This part carries the three lower wheels of one rubber track and joins them to the mower's side wall. Datum: x outward from the track's centre line, y along the track from the middle wheel, z above ground, in mm.

- Side wall: outer face at x -84.
- Wheels: 22 mm rims. The middle one is 134 mm across, with its axle at z 95. The end ones are 164 mm, at y ±314, z 110.
- End axles must shift 10 mm outward and 35 mm inward to tension the track.
- Axles are 20 mm. Each wheel and its spacers fill 82 mm.
- A separate 4 mm plate closes the fork's inner side from x -41.3 inward, located by three 40 mm tabs at y -250, 0 and 250.
- Track horns reach z 55.
- A drive bracket stands on top, at z 147.
- Worst load: 1,600 N on the wheels.
- Stones and mud; 1,200 needed yearly.

The wheels need support on both sides, and the load must reach a wall 84 mm away. One 4 mm S235 sheet does both: a flat back that runs to the wall, bent down at its outer edge into the fork's outer cheek. It is laser-cut, then folded once. At the wall the back bends at 1,600 × 84 / (634 × 4² / 6) = 79 MPa.

The wheels stand higher than the back, so 30 mm slots let the rims through. The end slots are open, and the end wheels can slide about 39 mm inward before they touch. The axle slots are 20.5 mm wide and allow 12 mm outward.

The outer cheek's inner face is at 41.3 mm, which with the inner plate gives 82.6 mm for the 82 mm stack. Its lower edge at z 73 stays 18 mm above the horns. Three narrow slots take the inner plate's tabs and so set the fork's width.

The part in CadQuery (millimetres):

```python
"""Track beam."""

from math import radians, sin
import cadquery as cq

SIDES = (-1, 1)  # the beam's two ends, toward -y and +y
PLAY, SIDE_PLAY = 0.2, 0.6  # between cut or turned pieces, and between welded and coated ones
TRACK_X = 390
TREAD = 14
CARCASS = 14
IDLER_R = 82
ROLLER_R = 67
IDLER_Z, ROLLER_Z = TREAD + CARCASS + IDLER_R, TREAD + CARCASS + ROLLER_R
WHEEL_BEARING = (20, 47, 14)  # 6204
AXLE_HOLE = 20.5
SPACER_L = 18
PLATE = 4
FRAME_X = 306
STACK_HALF = 1.5 * SPACER_L + WHEEL_BEARING[2]
CHEEK_IN = STACK_HALF + SIDE_PLAY / 2  # the axle bolts draw the cheeks in on to the spacers
CHEEK_OUT = CHEEK_IN + PLATE
BEAM_TOP, BEAM_BOTTOM, BEAM_HALF, BEAM_END_R = 147, 73, 317, 33
AXLE_SLOT, WHEEL_SLOT_W, IDLER_SLOT_Y, ROLLER_SLOT = (250, 326), 30, 210, 60
CHEEK_TABS, CHEEK_TAB_L = (-250, 0, 250), 40  # they set the fork's width, and are welded flush


def cheek(top):
    """A cheek of the track beam: round ends, and the edge top where it meets the beam's back."""
    end, crown = BEAM_HALF + 4, BEAM_BOTTOM + 2 * BEAM_END_R - 2
    height = crown - BEAM_BOTTOM
    axle_slot_l = AXLE_SLOT[1] - AXLE_SLOT[0] + AXLE_HOLE
    return (
        cq.Workplane("YZ", origin=(CHEEK_IN, 0, 0))
        .pushPoints([(0, (BEAM_BOTTOM + crown) / 2)])
        .slot2D(2 * end + height, height)
        .extrude(PLATE)
        .pushPoints([(0, (IDLER_Z + top) / 2)])
        .rect(2 * BEAM_HALF, top - IDLER_Z)
        .extrude(PLATE)
        .pushPoints([(s * sum(AXLE_SLOT) / 2, IDLER_Z) for s in SIDES])
        .slot2D(axle_slot_l, AXLE_HOLE)
        .cutBlind(PLATE)
        .pushPoints([(0, ROLLER_Z)])
        .circle(AXLE_HOLE / 2)
        .cutBlind(PLATE)
    )


knee, bend_z = CHEEK_IN - PLATE, BEAM_TOP - 2 * PLATE
inner, outer = PLATE * sin(radians(45)), 2 * PLATE * sin(radians(45))

# the back and its bend, down to the cheek
beam = (
    cq.Workplane("XZ")
    .moveTo(FRAME_X - TRACK_X, BEAM_TOP)
    .lineTo(knee, BEAM_TOP)
    .threePointArc((knee + outer, bend_z + outer), (CHEEK_OUT, bend_z))
    .lineTo(CHEEK_IN, bend_z)
    .threePointArc((knee + inner, bend_z + inner), (knee, BEAM_TOP - PLATE))
    .lineTo(FRAME_X - TRACK_X, BEAM_TOP - PLATE)
    .close()
    .extrude(BEAM_HALF, both=True)
    .union(cheek(bend_z))
)

# slots for the roller and, open to the ends, for the idlers
back = cq.Workplane("XY", origin=(0, 0, BEAM_TOP - PLATE))
roller_slot = back.slot2D(2 * ROLLER_SLOT + WHEEL_SLOT_W, WHEEL_SLOT_W, 90).extrude(PLATE)
idler_slots = (
    back.pushPoints([(0, s * (IDLER_SLOT_Y + 2 * BEAM_HALF) / 2) for s in SIDES])
    .slot2D(2 * BEAM_HALF - IDLER_SLOT_Y + WHEEL_SLOT_W, WHEEL_SLOT_W, 90)
    .extrude(PLATE)
)

# slots for the tabs of the other cheek
tab_slots = (
    back.pushPoints([(-(CHEEK_IN + CHEEK_OUT + PLAY) / 2, y) for y in CHEEK_TABS])
    .rect(PLATE + PLAY, CHEEK_TAB_L + 2 * PLAY)
    .extrude(PLATE)
)

result = beam.cut(roller_slot).cut(idler_slots).cut(tab_slots)
```
